Four of these join a drone's tubular legs to its frame, 4,000 a year. One piece should fit every corner.

The datum is where the leg's axis meets the flat underside of the frame. At the front left:
- M5 fixings are at 9 mm out, 42 mm aft (through a hollow beam 60 mm high) and at 42 mm in, 9 mm forward (into a tapped corner). Both have 8 mm metal sleeves, so that the bolts don't crush anything.
- The leg is a 30 mm tube. It runs down, leaning 14° from the vertical, outward and forward in equal parts. Its end is 6 mm from the datum, and it has a 4.5 mm cross hole 44 mm from the datum, square to the leg; seen from above, this hole runs straight outward.

At the other corners the pattern is simply turned by 90°.

A hard landing pushes 655 N up at the foot, which bends the leg by 58 N m in the joint. Mud, fertiliser and sun are normal.

The fixings and the leg's lean repeat at every quarter turn, so one moulding serves all corners. PA6-GF30 is stiff, and injection moulding forms the slanting socket and the flat flange together.

The tool opens along the leg. The bore is moulded with taper, then sized to 30.25 mm and 58 mm deep. The landing moment gives a peak pressure of 6 x 58,000 / (30 x 58²) = 3.4 MPa, which is low for this plastic.

An M4 cross bolt keeps the leg from pulling out or turning. Near the mouth the wall is slit for 32 mm, and an M4 pinch screw closes it on the tube to take out play. Its nut lies in a hexagon.

The 4 mm flange lies flat under the frame and holds the two sleeves in 7.9 mm holes. Pockets cored from above keep the thick places round the bore from sinking.

The model, in build123d:

```python
"""Leg socket. The origin is the datum, but Z runs up the leg's axis, 14° off the vertical. At the front left X points outward and Y aft."""

"""Each hole is (mouth, direction, diameter, depth), and "point" if it ends in the drill's cone."""

import math
from functools import cache
from build123d import *

DRAFT = 1
SIDES = (1, -1)  # +X, -X
SLEEVE_D = 8
LEG_D = 30
SPLAY = 14
SOCKET_H, SOCKET_STOP, SOCKET_FLANGE, SOCKET_BOLT, SOCKET_PINCH, SOCKET_SEAT, PINCH_SEAT = 64, 6, 4, (0, -44), (22, -56.5), 17, 6.5
SOCKET_SCREWS, LEG_SCREWS = [(9, 42), (-42, -9)], [(SOCKET_BOLT, SOCKET_SEAT), (SOCKET_PINCH, PINCH_SEAT)]


def at(place, *point):
    return (place * Pos(*point)).position


def way(place, *direction):
    return at(place, *direction) - place.position


LEG_TILT = Location((0, 0, 0), (1, 1, 0), -SPLAY)


def outline(points, plane=Plane.XY, inset=0):
    """A polygon as a sketch; a third number at a corner is its radius."""
    flat = [p[:2] for p in points]
    if sum(a[0] * b[1] - a[1] * b[0] for a, b in zip(flat, flat[1:] + flat[:1])) < 0:
        flat.reverse()
    with BuildSketch(plane) as shape:
        Polygon(*flat, align=None)
        for x, y, r in (p for p in points if len(p) == 3):
            fillet(shape.vertices().sort_by_distance((x, y, 0))[0], r)
        if inset:
            offset(amount=-inset, kind=Kind.INTERSECTION)
    return shape.sketch


def span(x0, x1, y0, y1, r=0):
    return [(x, y, r) if r else (x, y) for x, y in ((x0, y0), (x1, y0), (x1, y1), (x0, y1))]


def rod(a, b, d, draft=0):
    """A round from a to b, d across at a; it narrows by the draft."""
    way = Vector(b) - Vector(a)
    plane = Plane(Vector(a), z_dir=way)
    if draft:
        return Solid.make_cone(d / 2, d / 2 - way.length * math.tan(math.radians(draft)), way.length, plane)
    return Solid.make_cylinder(d / 2, way.length, plane)


def prism(sketch, amount, draft=0, both_ways=False):
    with BuildPart() as block:
        extrude(sketch, amount, taper=draft, both=both_ways)
    return block.part


def common(first, *others, cuts=()):
    with BuildPart() as block:
        add(first)
        for other in others:
            add(other, mode=Mode.INTERSECT)
        for plane in cuts:
            split(bisect_by=plane, keep=Keep.BOTTOM)
    return block.part


UNDER_BEAM = LEG_TILT.inverse()  # the beam's underside, seen from the socket


@cache
def socket_blank():
    with BuildPart() as socket:
        for z, r, web, wall in ((-SOCKET_H, 18, 0, 14.8), (16, 19, 26, 14)):
            with BuildSketch(Plane.XY.offset(z)):
                add(outline([(r, -r, r), (r, 32 + web), (wall, 32 + web), (wall, r + 12), (4 - r, r + 12), (-r, r + 8), (-r, -wall), (-20 - 1.45 * web, -wall), (-20 - 1.45 * web, -r)]))
        loft(ruled=True)
        flange = prism(outline([(15, 0), (15, 50), (1, 50, 4), (-50, -1, 4), (-50, -15), (0, -15)], Plane.XY.offset(-12)), 30, -DRAFT)
        add(common(flange, cuts=[-Plane(UNDER_BEAM).offset(-SOCKET_FLANGE)]))
        split(bisect_by=Plane(UNDER_BEAM), keep=Keep.BOTTOM)
        add(rod((0, 0, -SOCKET_H), (0, 0, -SOCKET_STOP - 0.5), LEG_D - 0.3, 0.6), mode=Mode.SUBTRACT)
        extrude(outline(span(-1.3, 1.3, 10, 34), Plane.XY.offset(-SOCKET_H)), 32, taper=0.6, mode=Mode.SUBTRACT)
        add([rod((x, y, -SOCKET_H), (x, y, top), 4.6, 0.6) for x, y, top in ((-14.2, -14, -33), (-13.2, 13.6, -52), (13.2, 13.6, -52))], mode=Mode.SUBTRACT)
        add(socket_hollows(), mode=Mode.SUBTRACT)
        add([recess for s in SIDES for recess in socket_recesses(s)], mode=Mode.SUBTRACT)
    return socket.part


def socket_hollows():
    """Cored from the beam's side."""
    pockets = [prism(outline([(s * 4.2, 17.8), (s * 11, 14.4), (s * 15.6, 8.6), (s * 14.8, 25.5), (s * 13.8, 26.5), (s * 4.2, 26.5)], Plane.XY.offset(-49.5)), 67.5, -0.6) for s in SIDES]
    over_slit = prism(outline(span(-6, 6, 18.5, 26), Plane.XY.offset(-29)), 47, -0.6)
    corner = prism(outline([(-15.8, -15.8), (-8, -15.8, 0.8), (-15.8, -8, 0.8)], Plane.XY.offset(-30)), 48, -0.6)
    return [*pockets, over_slit, corner, rod((0, 0, -SOCKET_STOP - 0.5), (0, 0, 18), 27, -4)]


def socket_recesses(side):
    """For the screws' heads and, on the other side, their nuts; the pinch screw's nut lies in a hexagon."""
    trapped = 3 * (side < 0)
    rounds = [rod((side * seat, *p), (side * 24, *p), 9.5, -DRAFT) for p, seat in (LEG_SCREWS[0], (SOCKET_PINCH, PINCH_SEAT + trapped))]
    trap = outline([tuple(at(Rot(0, 0, 60 * k), 0, 4.15))[:2] for k in range(6)], Plane.YZ.offset(-PINCH_SEAT - 3))
    return rounds + [Pos(0, *SOCKET_PINCH) * prism(trap, 3)] * (side < 0)


def socket_holes():
    holes = [((0, 0, -SOCKET_H), (0, 0, 1), LEG_D + 0.25, SOCKET_H - SOCKET_STOP, "point")]
    holes += [((SOCKET_SEAT, y, z), (-1, 0, 0), 4.5, 2 * SOCKET_SEAT + 3) for y, z in (SOCKET_BOLT, SOCKET_PINCH)]
    return holes + [(at(UNDER_BEAM, x, y, 0), way(UNDER_BEAM, 0, 0, -1), SLEEVE_D - 0.1, SOCKET_FLANGE + 3) for x, y in SOCKET_SCREWS]


blank = socket_blank()
holes = socket_holes()

with BuildPart() as part:
    add(blank)
    for mouth, along, d, depth, *how in holes:
        floor = Vector(mouth) + Vector(along) * depth
        add(rod(mouth, floor, d), mode=Mode.SUBTRACT)
        if how == ["point"]:
            add(Solid.make_cone(d / 2, 0, 0.3 * d, Plane(floor, z_dir=along)), mode=Mode.SUBTRACT)

result = part.part
```
